The hull of an outdoor robot is an open box of 2.5 mm aluminium sheet, 682 mm long and 300 mm wide outside. Its front corners have a 15 mm outer radius and its rear ones are square. Its top edge needs a seat for a removable, sealed lid.

- The lid presses a foam gasket down to 2 mm.
- 24 M5 screws hold the lid, on a line 12 mm inside the hull's outer edge. Each side has eight at 90 mm pitch, the first 26 mm from the front. Each end has four, at 35 and 105 mm either side of the middle.
- The widest unit that is lowered into the hull measures 254 mm across.
- The lid comes off for service, from above only.
- No water may pass along the screws (IP65).
- Needed: ten a year.

The edge of a 2.5 mm wall is too narrow for a gasket or a thread, so a flat frame goes on top. I cut it in one piece from 3 mm 5052, which leaves no joints across the sealing face, and weld it to the walls.

Its outside follows the hull. The band is 22 mm wide, because that leaves an opening of 256 mm, and the widest unit of 254 mm just passes. The opening's corners have a 3 mm radius.

Nobody can hold a nut from below once the hull is full, so the 24 holes are 6.4 mm, for M5 clinch nuts. These have closed ends, so water that follows a screw stops in the nut. On the screw line there is 6.8 mm of metal between each hole and the opening.

CAD program (build123d, mm):

```python
"""Rim."""

import math
from build123d import *

SIDES = (-1, 1)  # left, right
BLIND_HOLE = {4: 5.4, 5: 6.4, 6: 8.8}
HULL_HALF = 150
HULL_FRONT = -270
HULL_REAR = 412
CORNER_R = 15
RIM_T = 3
RIM_W = 22
LID_SCREW_IN = 12
LID_SCREWS = [*((x, s * (HULL_HALF - LID_SCREW_IN)) for s in SIDES for x in range(-244, 387, 90)),
              *((x, y) for x in (HULL_FRONT + LID_SCREW_IN, HULL_REAR - LID_SCREW_IN) for y in (-105, -35, 35, 105))]


def outline(corners, plane=Plane.XY):
    """A closed face through corners (x, y) or (x, y, fillet radius)."""
    points, ends, edges = [Vector(*c[:2]) for c in corners], [], []
    for k, here in enumerate(points):
        radius = corners[k][2] if len(corners[k]) > 2 else 0
        back, on = (points[k - 1] - here).normalized(), (points[(k + 1) % len(points)] - here).normalized()
        half = math.radians(back.get_angle(on)) / 2
        run = radius / math.tan(half)
        ends.append((here + back * run, here + (back + on).normalized() * (radius / math.sin(half) - radius) if radius else None, here + on * run))
    for (start, crown, end), following in zip(ends, ends[1:] + ends[:1]):
        if crown is not None:
            edges.append(Edge.make_three_point_arc(start, crown, end))
        if (following[0] - end).length > 1e-6:
            edges.append(Edge.make_line(end, following[0]))
    face = Face(Wire(edges))
    return plane * (face if face.normal_at().Z > 0 else -face)


def round_bar(d, start, end, at=((0, 0),), plane=Plane.XY, mode=Mode.ADD):
    """Cylinders along the plane's normal, from start to end."""
    with Locations(*(plane.location * Pos(u, v, (start + end) / 2) for u, v in at)):
        Cylinder(d / 2, abs(end - start), mode=mode)


def holes(d, start, end, at=((0, 0),), plane=Plane.XY):
    round_bar(d, start, end, at, plane, Mode.SUBTRACT)


def hull_plan(inset, rear_r):
    front, rear, half = HULL_FRONT + inset, HULL_REAR - inset, HULL_HALF - inset
    r = max(CORNER_R - inset, rear_r)
    return outline([(front, -half, r), (rear, -half, rear_r), (rear, half, rear_r), (front, half, r)])


thickness = RIM_T
inset = 0
hole = BLIND_HOLE[5]
window = True

with BuildPart() as sheet:
    extrude(hull_plan(inset, 1 + 2 * inset), thickness)
    holes(hole, 0, thickness, LID_SCREWS)
    if window:
        extrude(hull_plan(RIM_W, 3), thickness, mode=Mode.SUBTRACT)

result = sheet.part
```
